Three cameras look out through the robot's shell, and each hangs from the steel deck above it. Design the piece between camera and deck; 3,000 a year.

Measure from the lens axis, at the plane on which the camera's four spacers stand. The deck's underside is 26 mm above the axis. It has two M3 threads, 12 mm to each side and 17 mm behind the plane.

The camera has four 3.1 mm holes at ±12.5 mm both ways. Screws of 2.9 mm pass through them from behind into a round bezel in front. A plug of 10 × 6 mm stands 3 mm out behind the camera's middle. The bezel is 51 mm across and sits in a shell hole of 51.8 mm, so its place must be adjustable by a little.

Someone may press on the lens with 20 N. The inside of the robot is dry.

One fold is enough: an upright leg for the camera and a level leg for the deck. I choose 2 mm DC01, 40 wide, laser cut and zinc plated.

A 20 N push on the lens acts about 25 below the fold. That is 0.5 N m. The weakest section is beside the deck screws' holes, 33 × 2² / 6 = 22 mm³, where it gives 23 MPa, so the bracket springs back.

The upright leg has four 3.2 holes for the camera's screws and a 16 mm hole in the middle, which the plug passes with room for its corners. It ends 19 below the axis. The level leg reaches 25 back, 8 beyond its screws. Its two holes are 3.4 for M3, which gives 0.2 of adjustment each way, sideways and in depth. Up and down, the camera's 2.9 screws have 0.15 each way in their 3.2 holes. Centre the bezel with both before tightening.

The part in CadQuery (millimetres):

```python
"""Camera bracket."""

import cadquery as cq

CLEAR = {3: 3.4, 4: 4.5, 5: 5.5, 6: 6.6}  # clearance holes
CAMERA_Z = 205
DECK_Z = 231
SHEET_T = 2
CAMERA_SCREW = 12.5
CAMERA_BRACKET_W = 40
CAMERA_BRACKET_HOLE = (12, 17)

t, top = SHEET_T, DECK_Z - CAMERA_Z
x, y = CAMERA_BRACKET_HOLE

# Folded sheet
bracket = (
    cq.Workplane("YZ")
    .polyline([(0, -19), (t, -19), (t, top - t), (y + 8, top - t), (y + 8, top), (0, top)])
    .close()
    .extrude(CAMERA_BRACKET_W / 2, both=True)
    .edges(cq.selectors.NearestToPointSelector((0, 0, top)))
    .fillet(2 * t)
    .edges(cq.selectors.NearestToPointSelector((0, t, top - t)))
    .fillet(t)
)

# Camera screws and lens
bracket = (
    bracket.copyWorkplane(cq.Workplane("XZ"))
    .rect(2 * CAMERA_SCREW, 2 * CAMERA_SCREW, forConstruction=True)
    .vertices()
    .circle(3.2 / 2)
    .cutBlind(-t)
    .copyWorkplane(cq.Workplane("XZ"))
    .circle(16 / 2)
    .cutBlind(-t)
)

# Deck screws
bracket = (
    bracket.copyWorkplane(cq.Workplane("XY", origin=(0, 0, top)))
    .pushPoints([(-x, y), (x, y)])
    .circle(CLEAR[3] / 2)
    .cutBlind(-t)
)

result = bracket
```
